A lift motor's bracket is bolted across the end of a thin square tube. This piece goes inside the tube and keeps it from being crushed.

- Tube: 40 × 40 outside, wall 1, inner corners of radius 2.
- Two M5 bolts cross it on its middle plane, 13 and 47 from the tube's end. The bracket covers the first 60.
- Each bolt is tightened to about 1 kN. The rotor's thrust goes from the bolts into the tube's own walls.
- Two 5 mm power leads and a 2 mm signal lead run through, 11 below the tube's axis.
- It is pushed in by hand from the open end.
- Outdoor use; 160 a year.

The piece needs stiffness only along the two bolts, and open space elsewhere. I make it a hollow square sleeve with two cross bosses. Machining that from solid would be slow, but sintered PA12 gives it in one step.

Outside it is 37.7 mm square in a 38 mm bore, so it slides in with 0.15 mm a side. The sleeve is 60 mm long, as far as the bracket reaches, with walls of 1.5 mm that keep both bosses in line.

Each boss is 11 mm across with a 5.5 mm hole. That leaves 71 mm² of nylon, so 1 kN of clamping is 14 MPa, which sintered nylon bears.

Below the bosses 11.8 mm stays open, enough for the 5 mm leads. The piece is the same turned over, so it cannot go in upside down.

The part in build123d (millimetres):

```python
"""Boom plug. Keeps the cross bolts from crushing the tube.

The origin is on the tube's axis, 45 outside its end; y runs into the tube, z up."""

from build123d import *

ADD = Mode.ADD
CUT = Mode.SUBTRACT
X = Vector(1, 0, 0)
Z = Vector(0, 0, 1)
TUBE = 40
TUBE_WALL = 1
TUBE_END = 45
BRACKET_Y = (-110, 105)
BRACKET_BOLTS_Y = (58, 92)


def at(point, way=Z, x=None):
    """A place whose z points along way."""
    return Location(Plane(point, z_dir=way) if x is None else Plane(point, x_dir=x, z_dir=way))


def boss(places, d, z0, z1, mode=ADD):
    """A cylinder from z0 to z1 at each place."""
    places = [places] if isinstance(places, Location) else places
    add([Solid.make_cylinder(d / 2, abs(z1 - z0), Plane(p * Pos(0, 0, min(z0, z1)))) for p in places], mode=mode)


def bore(places, d, z0, z1):
    boss(places, d, z0, z1, CUT)


def spanwise(y, z):
    return at((0, y, z), X)


side = TUBE - 2 * TUBE_WALL - 0.3
bolts = [spanwise(y, 0) for y in BRACKET_BOLTS_Y]
with BuildPart() as plug:
    with BuildSketch(Plane.XZ.offset(-TUBE_END)):
        RectangleRounded(side, side, 2)
        RectangleRounded(side - 3, side - 3, 1, mode=CUT)
    extrude(amount=TUBE_END - BRACKET_Y[1])
    boss(bolts, 11, -side / 2, side / 2)
    bore(bolts, 5.5, -TUBE, TUBE)

result = plug.part
```
